- Closes one end of a lock's crossbar, guides its push button and receives a shackle leg. Datum: centre of the face beside the dials, x outward, z up, bow towards +y.
- Spindle: 14.8 mm round, to x 20.95; a 3 x 6 mm spring pin fixes it at x 5.45, 135° from the top, on the side away from the bow.
- Last clutch: 20.5 mm across, turns with its dial and ends at x 0.95. The 20 mm wave washer behind it needs a seat at x 1.75.
- Leg: 9.53 mm round at x 12.95; its tip, chamfered 1.5 mm, must seat at y −7.6. Its 11 mm sleeve ends at y 10.8.
- Button: 17.7 mm across, face at x 26.5, 4.4 mm skirt, must stop after 3 mm under 150 N. Legs above and below, 6 mm wide, 8.85 mm radius; barbs reach 9.5 mm and catch at x 12.45.
- Dials turn alongside, 25 mm across; the code needs a mark on top.
- Outdoors, in rain; 200,000 a year.

Zinc die casting forms the button's room and the barb channels without machining; black paint protects it outdoors. Two slides meet at the step that catches the barbs. Only the 15 mm bore, leg socket and pin hole are finished afterwards.

The body is 22 mm across and 25.5 mm long, so the button stands 1 mm proud. Its room is 18.6 mm wide and 6.4 mm deep, and the skirt lands on the floor after 3 mm. The barb step lies at x 12.65, giving the button 0.2 mm of play.

The leg's socket is 10 mm wide and ends in a 118° drill cone, where the chamfered tip seats. A counterbore 11.4 mm wide and 2 mm deep hides the sleeve's end. Rain that runs down the leg leaves through a 2 mm drain below the tip. The index mark stands between two ribs on top.

The part in OpenSCAD (millimetres):

```openscad
/*
Button housing. Pinned to the spindle. Origin: the middle of the face beside the dials.
*/

$fn = 96;

LEG_X = 30;  // half the leg centres, and the radius of the bow
SKIN_D = 11;
ROD_D = 9.525;  // 3/8 inch bar
TIP_END = -7.6;  // measured from the crossbar's axis
TIP_CHAMFER = 1.5;
DIALS = 4;
PITCH = 7;
PACK_START = -11;
DIAL_GAP = 0.1;
DIAL_BORE = 20.8;
RIM_W = 1.5;
DISC_D = 18;
BUTTON_HOUSING_D = 22;
BUTTON_HOUSING_L = 25.5;
FLARE_D = 23;
FLARE_L = 5;
END_R = 1.5;
BOSS_D = 14.8;
BOSS_FOOT = 8;
BOSS_TOP = 11.8;
MARK_FOOT = 10;
MARK_DRAFT = 10;
MARK_L = 4.2;
MARK_W = 3.6;
MARK_TOP = 12.2;
RIB_L = 8.5;
RIB_W = 1.6;
RIB_SPAN = 4.2;
RIB_TOP = 11.7;
BORE = 15;
SOCKET_D = 10;
DRILL_POINT = 118;
SKIN_ROOM = 2;  // the skin ends half way down this counterbore of the boss
DRAIN_D = 2;  // underneath, at the tip of each leg
DRAIN_Y = -7.8;
PIN_X = 22.5;
PIN_ANGLE = 135;
PIN_D = 3;
PIN_L = 6;
BUTTON_PROUD = 1;
BUTTON_HOLE = 18.6;
BUTTON_L = 4.4;
GUIDE_W = 6;
BARB_X = 29.5;
BARB_H = 0.65;
STROKE = 3;
STACK_INSET = 1;  // the dials cover the joints between the clutches
WASHER_H = 0.8;
FIT = 0.2;
DRAFT = 1;
EDGE = 0.3;
EPS = 0.01;
SLOPE = tan(DRAFT);
RIGHT_MOUTH = PACK_START + DIALS * PITCH + DIAL_GAP / 2;
DIAL_X = [for (i = [0 : DIALS - 1]) PACK_START + (i + 0.5) * PITCH];
CLUTCH_X = [for (x = DIAL_X) x - PITCH / 2 + STACK_INSET];
WASHER_X = CLUTCH_X[DIALS - 1] + PITCH;
CLUTCH_ROOM = WASHER_X + WASHER_H - RIGHT_MOUTH;
BUTTON_ROOM = BUTTON_L - BUTTON_PROUD + STROKE;
BARB_STEP = BARB_X + FIT - RIGHT_MOUTH;
POINT_SLOPE = tan(90 - DRILL_POINT / 2);
SOCKET_DEPTH = BOSS_TOP - TIP_END - ((SOCKET_D - ROD_D) / 2 + TIP_CHAMFER) * POINT_SLOPE;  // the tip seats in the drill's cone

machined = true;

radius = BUTTON_HOUSING_D / 2;
socket_x = LEG_X - RIGHT_MOUTH;
skin = SKIN_D / 2 + FIT;

function arc(centre, r, from, to, steps = 12) = [
    for (i = [0 : steps])
        let (a = from + (to - from) * i / steps)
        centre + r * [cos(a), sin(a)]
];

// A drafted disc with a rounded rim at its far end
module drafted_disc(d, h, draft) {
    slope = tan(draft);
    rim = d / 2 - (h - EDGE) * slope - EDGE / cos(draft);
    rotate_extrude()
        polygon(concat(
            [[0, -EPS], [d / 2 + EPS * slope, -EPS]],
            arc([rim, h - EDGE], EDGE, draft, 90),
            [[0, h]]
        ));
}

module facing_pin(x, radius) {
    translate([x, 0, 0])
        rotate([PIN_ANGLE, 0, 0])
            translate([0, 0, radius])
                children();
}

module drain(x) {
    foot = DRAIN_D / 2 + BOSS_FOOT * SLOPE;
    translate([x, DRAIN_Y, -BOSS_TOP])
        cylinder(h = BOSS_TOP, r1 = foot, r2 = foot - BOSS_TOP * tan(2 * DRAFT));
}

// Above and below the button housing's bore, for the button's legs; `radius` holds at the barbs' step.
module guide_channels(depth, radius) {
    width = GUIDE_W + FIT;
    mouth = width + 2 * depth * SLOPE;
    intersection() {
        cylinder(h = depth, r1 = radius + depth * SLOPE, r2 = radius);
        linear_extrude(height = depth, scale = [1, width / mouth])
            square([BUTTON_HOUSING_D, mouth], center = true);
    }
}

module barb_room() {
    rotate([0, 90, 0])
        guide_channels(BARB_STEP, DISC_D / 2 + BARB_H);
}

module guide_room() {
    translate([BUTTON_HOUSING_L - EPS, 0, 0])
        rotate([0, -90, 0])
            guide_channels(BUTTON_HOUSING_L - BARB_STEP, DISC_D / 2);
}

module body() {
    flare_r = 2 * FLARE_L;
    flare_angle = atan((FLARE_D / 2 - radius) / (FLARE_L - RIM_W));
    flare_end = FLARE_L + flare_r * tan(flare_angle / 2);
    rotate([0, 90, 0])
        rotate_extrude()
            polygon(concat(
                [[0, 0], [FLARE_D / 2, 0], [FLARE_D / 2, RIM_W]],
                arc([radius + flare_r, flare_end], flare_r, 180 + flare_angle, 180, 6),
                arc([radius - END_R, BUTTON_HOUSING_L - END_R], END_R, 0, 90, 24),
                [[0, BUTTON_HOUSING_L]]
            ));
}

module boss() {
    translate([socket_x, BOSS_FOOT, 0])
        rotate([-90, 0, 0])
            drafted_disc(BOSS_D, BOSS_TOP - BOSS_FOOT, MARK_DRAFT);
}

module index_mark() {
    h = MARK_TOP - MARK_FOOT;
    inset = 2 * h * tan(MARK_DRAFT);
    translate([MARK_L / 2, 0, MARK_FOOT])
        linear_extrude(height = h, scale = [1 - inset / MARK_L, 1 - inset / MARK_W])
            square([MARK_L, MARK_W], center = true);
}

// a rib on each side of it
module ribs() {
    h = RIB_TOP - MARK_FOOT;
    for (y = [-RIB_SPAN / 2, RIB_SPAN / 2])
        hull()
            for (x = [RIB_W / 2, RIB_L - RIB_W / 2])
                translate([EDGE + x, y, MARK_FOOT])
                    cylinder(h = h, r1 = RIB_W / 2, r2 = RIB_W / 2 - h * tan(MARK_DRAFT));
}

// room for the button, which bottoms on its floor
module button_room() {
    translate([BUTTON_HOUSING_L, 0, 0])
        rotate([0, -90, 0])
            drafted_disc(BUTTON_HOLE, BUTTON_ROOM, DRAFT);
}

// room for the end of the last clutch and the wave washer
module clutch_room() {
    rotate([0, 90, 0])
        drafted_disc(DIAL_BORE, CLUTCH_ROOM, 0);
}

// socket, counterbored for the skin's end
module socket() {
    translate([socket_x, BOSS_TOP, 0])
        rotate([-90, 0, 0])
            rotate_extrude()
                polygon([
                    [0, -SOCKET_DEPTH - SOCKET_D / 2 * POINT_SLOPE],
                    [SOCKET_D / 2, -SOCKET_DEPTH],
                    [SOCKET_D / 2, -SKIN_ROOM - (skin - SOCKET_D / 2) * POINT_SLOPE],
                    [skin, -SKIN_ROOM],
                    [skin, -EDGE],
                    [skin + EDGE + EPS, EPS],
                    [0, EPS],
                ]);
}

difference() {
    union() {
        body();
        boss();
        index_mark();
        ribs();
    }
    button_room();
    clutch_room();
    barb_room();
    guide_room();
    drain(socket_x);

    if (machined) {
        rotate([0, 90, 0])
            cylinder(h = BUTTON_HOUSING_L, d = BORE);
        socket();
        facing_pin(PIN_X - RIGHT_MOUTH, FLARE_D / 2)
            translate([0, 0, -PIN_L])
                cylinder(h = PIN_L, d = PIN_D);
    }
}
```
